This lever winds in the line that retracts a robot's foot. It sits on a servo's disc: 20 mm across, four M2 threads on a 14 mm circle, and a central screw with a head 5.6 mm across.

Seen from the disc's centre, the line enters a fixed guide 53 mm below, 39 mm to one side and 34.5 mm behind the disc's face, on the servo's side. In 135° of turn, starting about upright, the lever must let out at least 40.5 mm of the 0.6 mm braided line. The pull falls evenly from 42 N with the foot in to 28 N with it out, and can last for a whole battery charge. The servo is rated at 0.9 N m.

The line's end is fixed on the lever, and its length must be adjustable at assembly. Six levers a year, for indoor use.

Stroke and torque pull against each other here. With the eye at 27 mm along and 6 mm across, its radius is 27.7 mm. Starting 6.5° past upright, its distance to the guide falls from 94.7 to 51.5 mm, which lets out 43 mm. The torque peaks near the middle at 36 N × 23.6 mm = 0.85 N m, inside the rating before friction.

The pull lasts, and the line's clamp must not creep loose, so the lever is PETG, printed flat and nearly solid. The arm is 9 mm wide and 6 mm thick. The slanting line bends it both in its plane and towards the servo, which adds up to about 11 MPa at the hub's edge.

The line leaves towards the servo, so the 2 mm eye is flared on that side and rounded to 2 mm. With the foot in, though, the line leaves at 69° to the eye's axis and the flare opens to only 55°, so the last 14° of the bend lie on the flare's rim. That rim is therefore rounded to 2 mm too, and the flare is 5 mm wide to hold both rounds. The lowest 0.4 mm lies flatter than prints cleanly, so it is smoothed by hand before the line goes in. On the outer face a groove leads it towards a 1.9 mm pilot hole, where a screw and a 6 mm washer clamp it at any length. The groove is 1 mm deep, so if it ran on under the washer, the 0.6 mm line could lie in it with 0.4 mm to spare and slip. It therefore ends at the washer's edge, 3 mm from the hole's centre. The disc's screws are sunk with 2 mm under their heads.

The part in build123d (millimetres):

```python
"""Foot lever."""

import math
from build123d import *

DISC_D = 20
DISC_HOLES = [(7, 0), (0, 7), (-7, 0), (0, -7)]
M2_CLEAR = 2.4
M2_HEAD = 4.2
PILOT_22 = 1.9
GRIP = 2  # what is left under a sunk M2 head
LINE_BEND = 2
LEVER_T, LEVER_ARM_T, LEVER_W, LEVER_OFFSET, LEVER_LENGTH, LEVER_EYE = 4, 6, 9, 6, 31, 27
EYE_D, EYE_FLARE, EYE_ANGLE = 2, 5, 110  # the flare is as wide open as prints without support
LINE_CLAMP = (15.5, LEVER_OFFSET)
UP = (Align.CENTER, Align.CENTER, Align.MIN)


def level(z):
    return Plane.XY.offset(z)


with BuildPart() as lever:
    Cylinder(DISC_D / 2 + 0.5, LEVER_T, align=UP)
    with BuildSketch():
        with Locations(((LEVER_LENGTH - DISC_D / 2) / 2, LEVER_OFFSET)):
            RectangleRounded(LEVER_LENGTH + DISC_D / 2, LEVER_W, 3)
    extrude(amount=LEVER_ARM_T)
    # The groove ends at the edge of the clamp's washer, which presses the line on the full face
    with BuildSketch(level(LEVER_ARM_T)):
        SlotCenterPoint((LEVER_EYE - 3.5, LEVER_OFFSET), (LEVER_EYE, LEVER_OFFSET), 3)
    extrude(amount=-1, mode=Mode.SUBTRACT)
    with Locations(level(LEVER_ARM_T)):
        Hole(3)
        with Locations(LINE_CLAMP):
            Hole(PILOT_22 / 2)
        with Locations(*DISC_HOLES):
            CounterBoreHole(M2_CLEAR / 2, M2_HEAD / 2, LEVER_ARM_T - GRIP)
    # The eye is flared and rounded on the side where the line leaves it and swivels
    throat = (EYE_D / 2, (EYE_FLARE - EYE_D) / 2 / math.tan(math.radians(EYE_ANGLE / 2)))
    with BuildSketch(Plane.XZ.shift_origin((LEVER_EYE, 0, 0)).offset(-LEVER_OFFSET)) as eye:
        Polygon((0, 0), (EYE_FLARE / 2, 0), throat, (EYE_D / 2, LEVER_ARM_T), (0, LEVER_ARM_T), align=None)
        fillet(eye.vertices().sort_by_distance(throat)[0], LINE_BEND)
    revolve(axis=Axis((LEVER_EYE, LEVER_OFFSET, 0), (0, 0, 1)), mode=Mode.SUBTRACT)
    # With the foot in, the line bends on over the flare's rim; smooth it by hand after printing
    fillet(lever.edges().group_by(Axis.Z)[0].sort_by_distance((LEVER_EYE, LEVER_OFFSET, 0))[0], LINE_BEND)

result = lever.part
```
